It carries the swinging drive arm of an indoor robot's right wheel; 20,000 a year. Origin on the pivot at the motor's face; x rearward, y up, z inboard, mm.

- Chassis pocket: x −20.6 to 96.4, y to 45.5, z −22.5 to 31.7, 0.8 narrower a side at its top; motor bay to z 52 below y 20, back to x 48; below y −12, room to z 52 at x 42 to 93, and from x −32 at z 20 to 31. A pad bears on the roof at x 28 to 40.
- Screws of 2.9 from below, at y −12: (x, z) = (59.4, 37), (84.4, 37), (−26.1, 25.5).
- Arm: barrel 33.4 across at z 0, tapering 0.6° a side, to z 37, then only a fork 9.4 wide to z 42.5, which holds the tail of the motor's encoder board; swings 31.9°. It presses up with 84 N at x 29 to 40.
- Wheel 72 × 15 at (54.4, 8, 9), drops 30.
- Spring, 9.5 N, 94 long, from (−7.1, 25, 23.5).
- Lid at z −16.8.
- Switch, 13 × 6.5 × 5.8, tripped at full drop.
- Plug card, 12.4 wide, at x 32.4, z 39.5.

The housing is a box open outboard, so that the arm slides in along its pivot and a lid closes it. I mould it in ABS with 2 mm walls.

The motor's barrel turns in a journal about 33 across and 8 long in the inboard wall, 0.12 clear a side. A round guard goes on from there to z 48 and has a gap for the arm's fork and the motor's leads.

The wheel drops through an opening below that starts 10.5 behind the pivot. The tyre's top stands at y 44, above the roof's inner face at about 43, so the roof has an opening too, 30 long. The edges of both lean 3.5°, which lets the mould's halves shut on each other there without a slide. The arm's 84 N meet the roof under the chassis pad and press through it.

The spring's anchor is a peg at (82, 16). A slot leads from it to the arm's peg, so the spring is hooked in last, from outside. Bosses take the switch and the plug card, and three slotted ears take the chassis screws.

The part in FreeCAD (millimetres):

```python
"""Right module housing. It is drawn as the left one, with z outboard, and mirrored at the end, so that z runs inboard."""

import math
import FreeCAD as App
import Part
from FreeCAD import Vector

SIDES = (1, -1)  # left, right
WALL = 2.5
DRAFT = 1
SHUT_OFF = 3.5  # on the edges of openings at which a mould's halves shut on each other
PLAY = 0.2  # between mouldings that move on each other
BIG_PILOT = 2.3
BIG_CLEAR = 3.3
BIG_BOSS = 6.4
SMALL_PILOT = 1.7
SMALL_BOSS = 5
BIG_DEPTH = 8.8
EAR_Z = 16
EARS = [(89.5, 5), (89.5, 30), (101, -80.5)]
BOARD_T = 1.6
BOARD_PEG_D = 2
TRACK = 235
TYRE_D = 72
TYRE_W = 15
ARM_L, PIVOT_Z, WHEEL_DROP = 55, 28, 30
ARM_RISE = math.degrees(math.asin((TYRE_D / 2 - PIVOT_Z) / ARM_L))
ARM_SWING = round(ARM_RISE + math.degrees(math.asin((WHEEL_DROP + PIVOT_Z - TYRE_D / 2) / ARM_L)), 1)
PIVOT_Y = -ARM_L * math.cos(math.radians(ARM_RISE))
TYRE_GAP = 1.5
FACE_X = (TRACK + TYRE_W) / 2 + TYRE_GAP
WHEEL_Z = -TYRE_GAP - TYRE_W / 2
STAGES = [(0.5, 15, 30, 0.25), (0.5, 12, 53, 0.3), (0.9, 15, 36, 0.3), (1, 12, 36, 0.35)]  # module, pinion, wheel, the pinion's shift: 63.6 to 1
MIDDLE_GEAR = (21.5, -2)  # along and across the arm
BARREL_D = 33.4
BARREL_L = 37
HORN_R, HORN_T, HORN_PEG_R, PEG_D = 34.5, 3, 26, 4.6
SPRING_Z, SPRING_ANCHOR, SPRING_ROOM = -23.5, (82, 16), 4
BOX_FRONT, BOX_REAR, BOX_TOP, BOX_WALL = -19.7, 95.2, 45.3, 2
BOX_Z0, BOX_Z1, BOX_EDGE, CUP_END = -30.5, 16.8, -5.5, -48
BOX_CORNER = 5
BOX_STEP = -15, -8.5  # y and z of the step on which the bottom wall ends
WAY_OUT, CROWN_HALF = (10.5, 92.7), 15  # the openings for the wheel and for the top of its tyre, at the lid
LID_SCREWS = [(BOX_FRONT + BOX_CORNER - 0.4, 21), (BOX_FRONT + BOX_CORNER, BOX_TOP - BOX_CORNER), (BOX_REAR - BOX_CORNER, BOX_TOP - BOX_CORNER)]
CRADLE_ARC = 45
SWITCH_PITCH = 6.5
SWITCH_HINGE = (-5.4, 5.3)
SWITCH_REACH = 10.8
SWITCH_LIFT = 12.5
SWITCH_PRESS = 8.5
SWITCH_Z = -25.5
CARD_X = 87
CARD_Y = -22
CARD_SCREW = 37
CARD_PEGS = (31.5, 42.5)


def sin(angle):
    return math.sin(math.radians(angle))


def cos(angle):
    return math.cos(math.radians(angle))


def lean(height, draft=DRAFT):
    return abs(height) * sin(draft) / cos(draft)


def swung(point, angle):
    return point[0] * cos(angle) - point[1] * sin(angle), point[0] * sin(angle) + point[1] * cos(angle)


def heading(a, b):
    return math.degrees(math.atan2(b[1] - a[1], b[0] - a[0]))


def apex(a, b, to_a, to_b):
    """The place at these distances from a and b, left of the line between them."""
    span = math.dist(a, b)
    dx, dy = swung((to_a, 0), heading(a, b) + math.degrees(math.acos((to_a**2 + span**2 - to_b**2) / (2 * to_a * span))))
    return a[0] + dx, a[1] + dy


def bend(centre, radius, first, last, turn=1):
    """Three points of an arc between two bearings, anticlockwise, or clockwise if turn is -1."""
    sweep = turn * ((turn * (last - first)) % 360)
    return [(centre[0] + radius * cos(a), centre[1] + radius * sin(a)) for a in (first, first + sweep / 2, first + sweep)]


def chain(stops, z=0):
    """A closed wire through single points and arcs of three points, with lines between those that lie apart."""
    edges = []
    for stop, following in zip(stops, stops[1:] + stops[:1]):
        points = [Vector(x, y, z) for x, y in stop]
        if len(points) == 3:
            edges.append(Part.Arc(*points).toShape())
        if math.dist(stop[-1], following[0]) > 1e-6:
            edges.append(Part.LineSegment(points[-1], Vector(*following[0], z)).toShape())
    return Part.Wire(edges)


def outline(corners, z, inset=0):
    """An anticlockwise polygon of (x, y, radius) corners, drawn in by the inset."""
    stops = []
    for before, at, after in zip(corners[-1:] + corners[:-1], corners, corners[1:] + corners[:1]):
        u, v, radius = heading(before, at), heading(at, after), at[2]
        shift = (radius or inset) / sin(v - u)
        centre = at[0] + (cos(v) - cos(u)) * shift, at[1] + (sin(v) - sin(u)) * shift
        stops.append(bend(centre, radius - inset, u - 90, v - 90) if radius else [centre])
    return chain(stops, z)


def rect(x0, x1, y0, y1, radius=0):
    (x0, x1), (y0, y1) = sorted((x0, x1)), sorted((y0, y1))
    return [(x0, y0, radius), (x1, y0, radius), (x1, y1, radius), (x0, y1, radius)]


def belt(*circles):
    """The outline drawn taut round circles (x, y, radius), listed anticlockwise."""
    pairs = list(zip(circles, circles[1:] + circles[:1]))
    normals = [heading(a, b) - math.degrees(math.acos((a[2] - b[2]) / math.dist(a[:2], b[:2]))) for a, b in pairs]
    return chain([bend(b, b[2], normal, following) for (a, b), normal, following in zip(pairs, normals, normals[1:] + normals[:1])])


def prism(corners, z0, z1, draft=DRAFT):
    """The polygon at its full size at z0, drafted inward toward z1."""
    return Part.makeLoft([outline(corners, z0), outline(corners, z1, lean(z1 - z0, draft))], True, True)


def level_edges(shape, z):
    return [e for e in shape.Edges if abs(e.BoundBox.ZMin - z) < 0.01 and abs(e.BoundBox.ZMax - z) < 0.01]


def basin(solid, z, radius):
    """A prism with rounded edges at z, which leaves a pocket a fillet round its floor."""
    return solid.makeFillet(radius, level_edges(solid, z))


def rooted(wall, z, radius):
    """A wall, rib or boss from a floor at that height on, with a fillet round its root."""
    box = wall.BoundBox
    floor = slab(box.XMin - 5, box.XMax + 5, box.YMin - 5, box.YMax + 5, z, z - math.copysign(5, box.Center.z - z))
    both = wall.fuse(floor).removeSplitter()
    root = [
        e for e in level_edges(both, z)
        if box.XMin - 1 < e.CenterOfMass.x < box.XMax + 1 and box.YMin - 1 < e.CenterOfMass.y < box.YMax + 1
    ]
    return both.makeFillet(radius, root).cut(floor)


def turned(*corners):
    """A section of (radius, z) corners revolved about z."""
    points = [Vector(0, r, z) for r, z in corners]
    return Part.Face(Part.makePolygon(points + points[:1])).revolve(Vector(0, 0, 0), Vector(0, 0, 1), 360)


def post(at, z0, z1, d, draft=DRAFT):
    """A round boss or core pin of diameter d at z1, growing toward its root at z0."""
    return turned((0, z0), (d / 2 + lean(z1 - z0, draft), z0), (d / 2, z1), (0, z1)).translated(Vector(*at, 0))


def bore(at, z0, z1, d):
    return post(at, z0, z1, d, 0)


def pilot(at, mouth, floor, d, draft=0.6):
    """A cored pilot hole with a lead-in for a thread-forming screw."""
    way, taper = math.copysign(0.4, floor - mouth), lean(floor - mouth, draft) / 2
    section = (0, mouth), (d / 2 + taper + 0.4, mouth), (d / 2 + taper, mouth + way), (d / 2 - taper, floor), (0, floor)
    return turned(*section).translated(Vector(*at, 0))


def rib(a, b, z0, z1, root):
    wall = prism(rect(0, math.dist(a, b), -root / 2, root / 2), z0, z1, 0.6)
    return wall.rotated(Vector(0, 0, 0), Vector(0, 0, 1), heading(a, b)).translated(Vector(*a, 0))


def slab(x0, x1, y0, y1, z0, z1):
    return Part.makeBox(x1 - x0, y1 - y0, abs(z1 - z0), Vector(x0, y0, min(z0, z1)))


CENTRES = [module * (pinion + wheel) / 2 for module, pinion, wheel, _ in STAGES]
AXLE, MIDDLE = swung((ARM_L, 0), ARM_RISE), swung(MIDDLE_GEAR, ARM_RISE)
SHAFTS = [(0, 0), apex((0, 0), MIDDLE, *CENTRES[:2]), MIDDLE, apex(MIDDLE, AXLE, *CENTRES[2:]), AXLE]
MOTOR_TURN = heading((0, 0), SHAFTS[1]) + 112  # the encoder board's tail swings between the plug board and the bottom cover
TAIL_TURN = MOTOR_TURN - 180
HORN_PEG = swung((0, HORN_PEG_R), ARM_SWING / 2)


def box_inside(z):
    """How far the module housing's inner faces lie inside its outline, at that depth."""
    return BOX_WALL + lean(BOX_Z1 - z, 0.6)


def spring_peg(at, root):
    """A pointed peg that ends flush with the module's inboard face, where the wheel well's wall keeps the spring's eye on it."""
    r = PEG_D / 2 - 0.1
    section = (0, BOX_Z0), (r - 1, BOX_Z0), (r, BOX_Z0 + 2), (r + lean(root - BOX_Z0 - 2, 0.6), root), (0, root)
    return turned(*section).translated(Vector(*at, 0))


def box_plan():
    return [(BOX_FRONT, BOX_FRONT, 3), (BOX_REAR, BOX_FRONT, 3), (BOX_REAR, BOX_TOP, BOX_CORNER), (BOX_FRONT, BOX_TOP, BOX_CORNER)]


def cup_bore(grow):
    """The journal for the arm's barrel, and behind it the open guard round the encoder."""
    floor, step, r = BOX_Z0 + BOX_WALL, -BARREL_L - PLAY, BARREL_D / 2 + 0.12 + grow
    journal = [(r - lean(step, 0.6), step - grow), (r - lean(floor, 0.6), floor - 0.4), (r + 0.1, floor)]
    return turned((0, CUP_END), (14.9 + grow, CUP_END), (15.1 + grow, step - grow), *journal, (r + 0.2, floor + BOX_WALL), (0, floor + BOX_WALL))


def harness_slot():
    """The gap in the guard in which the cradle and the encoder board's tail swing."""
    first, last = TAIL_TURN - ARM_SWING - CRADLE_ARC / 2, TAIL_TURN + CRADLE_ARC / 2
    return prism([(0, 0, 0), (*swung((BARREL_D, 0), first), 0), (*swung((BARREL_D, 0), last), 0)], -BARREL_L, CUP_END - 1, -SHUT_OFF)


SWITCH_TIP = SWITCH_HINGE[0] + SWITCH_REACH * cos(SWITCH_LIFT - SWITCH_PRESS), SWITCH_HINGE[1] + SWITCH_REACH * sin(SWITCH_LIFT - SWITCH_PRESS) + 0.15
SWITCH_AT = swung((HORN_T / 2 + SWITCH_TIP[1], HORN_R - 2 + SWITCH_TIP[0]), -ARM_SWING / 2)
SWITCH_TURN = -90 - ARM_SWING / 2
SWITCH_SCREWS = [(SWITCH_AT[0] + dx, SWITCH_AT[1] + dy) for dx, dy in (swung((end * SWITCH_PITCH / 2, 0), SWITCH_TURN) for end in SIDES)]
SWITCH_LEADS = CARD_Y + 5 - PIVOT_Y, SWITCH_AT[1] - 2


def room_plan(z, inset=0):
    """The room's outline, drawn in by the inset: it runs round the screws' bosses, with a blend on each side of them."""
    blend, boss = 1.6, BIG_BOSS / 2 + 0.1
    front, rear, top = BOX_FRONT + BOX_WALL, BOX_REAR - BOX_WALL, BOX_TOP - BOX_WALL
    x0, x1, y1 = front + blend, rear - blend, top - blend  # the lines on which the blends are centred
    low, near, far = LID_SCREWS

    def reach(gap):
        return math.sqrt((blend + boss) ** 2 - gap**2)

    stops = [bend((front + 3, front + 3), 3 - inset, 180, 270), bend((rear - 3, front + 3), 3 - inset, 270, 360)]
    for at, before, after, first, last in (
        (far, (x1, far[1] - reach(x1 - far[0])), (far[0] - reach(y1 - far[1]), y1), 0, 90),
        (near, (near[0] + reach(y1 - near[1]), y1), (x0, near[1] - reach(x0 - near[0])), 90, 180),
        (low, (x0, low[1] + reach(x0 - low[0])), (x0, low[1] - reach(x0 - low[0])), 180, 180),
    ):
        stops.append(bend(before, blend - inset, first, heading(before, at)))
        stops.append(bend(at, boss + inset, heading(at, before), heading(at, after), -1))
        stops.append(bend(after, blend - inset, heading(after, at), last))
    return chain(stops, z)


def module_room():
    """The housing's inside, less the bosses for the lid's screws, which are blended into the walls."""
    floor = BOX_Z0 + BOX_WALL
    room = Part.makeLoft([room_plan(BOX_Z1), room_plan(floor, lean(BOX_Z1 - floor, 0.6))], True, True)
    return basin(room, floor, BOX_WALL / 2)


def module_openings():
    way_out = prism(rect(*WAY_OUT, -30, -12), BOX_Z1 + 1, BOX_Z0 + BOX_WALL, SHUT_OFF)
    crown = prism(rect(AXLE[0] - CROWN_HALF, AXLE[0] + CROWN_HALF, 38, 52), BOX_Z1 + 1, WHEEL_Z - TYRE_W / 2 - 1.5, SHUT_OFF)
    side = [Vector(-60, y, z) for y, z in ((-50, BOX_STEP[1]), BOX_STEP, (BOX_EDGE, BOX_Z1), (-50, BOX_Z1))]
    slant = Part.Face(Part.makePolygon(side + side[:1])).extrude(Vector(180, 0, 0))  # follows the chassis' skirt
    return [way_out, crown, slant]


def anchor_pocket(grow):
    """The recess in the housing's inboard face in which the spring's anchor stands; grown, the hump that holds it."""
    (x, y), half = SPRING_ANCHOR, SPRING_ROOM + 0.7 + grow
    rear = BOX_REAR - box_inside(BOX_Z0) + 0.55 * grow
    plan, top = rect(x - (6 if grow else 10), rear, y - half, y + half, 0 if grow else 1.9), SPRING_Z + SPRING_ROOM + grow
    solid = prism(plan, BOX_Z0, top, SHUT_OFF)
    return rooted(solid, BOX_Z0 + BOX_WALL, BOX_WALL / 2) if grow else basin(solid, top, BOX_WALL / 2)


def spring_window():
    """The slot through which the spring is laid in and hooked, once the module is shut."""
    x, y = HORN_PEG
    window = Part.Face(belt((x, y, SPRING_ROOM), (*SPRING_ANCHOR, SPRING_ROOM), (-x, y, SPRING_ROOM)))
    return window.translated(Vector(0, 0, BOX_Z0)).extrude(Vector(0, 0, BOX_WALL))


def make_left_module_housing():
    floor, (ear_y0, ear_y1) = BOX_Z0 + BOX_WALL, (EAR_Z - WALL - PIVOT_Z, EAR_Z - PIVOT_Z)
    housing = prism(box_plan(), BOX_Z1, BOX_Z0, 0.6)
    housing = housing.cut(module_room()).removeSplitter()
    cup = rooted(cup_bore(BOX_WALL).common(slab(-30, 30, -30, 30, CUP_END, BOX_Z0)), BOX_Z0, BOX_WALL / 2)
    housing = housing.fuse(cup.common(prism(box_plan(), BOX_Z1, CUP_END, 0.6))).removeSplitter()
    housing = housing.fuse(anchor_pocket(BOX_WALL)).removeSplitter()
    housing = housing.cut([anchor_pocket(0), spring_window()]).removeSplitter()
    housing = housing.fuse(spring_peg(SPRING_ANCHOR, SPRING_Z + SPRING_ROOM)).removeSplitter()
    lower_stop = prism(rect(HORN_T / 2 + 0.02, HORN_T / 2 + 13, BARREL_D / 2 + 0.3, 20.4), floor, floor + 8, 0.6)
    housing = housing.fuse(lower_stop.rotated(Vector(0, 0, 0), Vector(0, 0, 1), -ARM_SWING / 2)).removeSplitter()
    card, (screw, *pegs) = CARD_X - FACE_X, [(CARD_Y - PIVOT_Y, z - PIVOT_Z) for z in (CARD_SCREW, *CARD_PEGS)]
    housing = housing.fuse([post(at, floor, SWITCH_Z, 4) for at in SWITCH_SCREWS] + [post(screw, BOX_Z0, card, SMALL_BOSS), rib(*pegs, BOX_Z0, card, 1.6)]).removeSplitter()
    housing = housing.fuse([post(at, BOX_Z0, card, 3) for at in pegs] + [bore(at, card, card - BOARD_T - 0.4, BOARD_PEG_D) for at in pegs]).removeSplitter()
    housing = housing.cut([pilot(at, SWITCH_Z, BOX_Z0, 1.4) for at in SWITCH_SCREWS] + [pilot(screw, card, BOX_Z0, SMALL_PILOT)]).removeSplitter()
    housing = housing.cut([cup_bore(0), harness_slot()]).removeSplitter()
    housing = housing.cut(module_openings()).removeSplitter()
    housing = housing.cut([post(at, BOX_Z0, BOX_Z1 - BIG_DEPTH - 1.5, 3.8, 0.6) for at in LID_SCREWS] + [pilot(at, BOX_Z1, BOX_Z1 - BIG_DEPTH + 0.5, BIG_PILOT) for at in LID_SCREWS]).removeSplitter()
    housing = housing.cut(bore(SWITCH_LEADS, BOX_Z0, floor, 7)).removeSplitter()
    for x, y in EARS:
        along, depth = y - PIVOT_Y, x - FACE_X
        root = max(depth + 5, BOX_Z0 + 1)
        ear = prism(rect(along - 5, along + (7.9 if along < 0 else 5), ear_y0 - 0.04, ear_y1 + 0.04), root, depth - 4.4, 0.6)
        housing = housing.fuse(ear).removeSplitter()
        slot = Part.Face(belt((along, depth - 6, BIG_CLEAR / 2), (along, depth, BIG_CLEAR / 2 - 0.1)))
        slot = slot.rotated(Vector(0, 0, 0), Vector(1, 0, 0), 90).translated(Vector(0, ear_y0 - 1, 0))
        housing = housing.cut(slot.extrude(Vector(0, ear_y1 - ear_y0 + 2, 0))).removeSplitter()
    return housing


piece = make_left_module_housing()

result = piece.mirror(Vector(0, 0, 0), Vector(0, 0, 1))
Part.show(result)
```
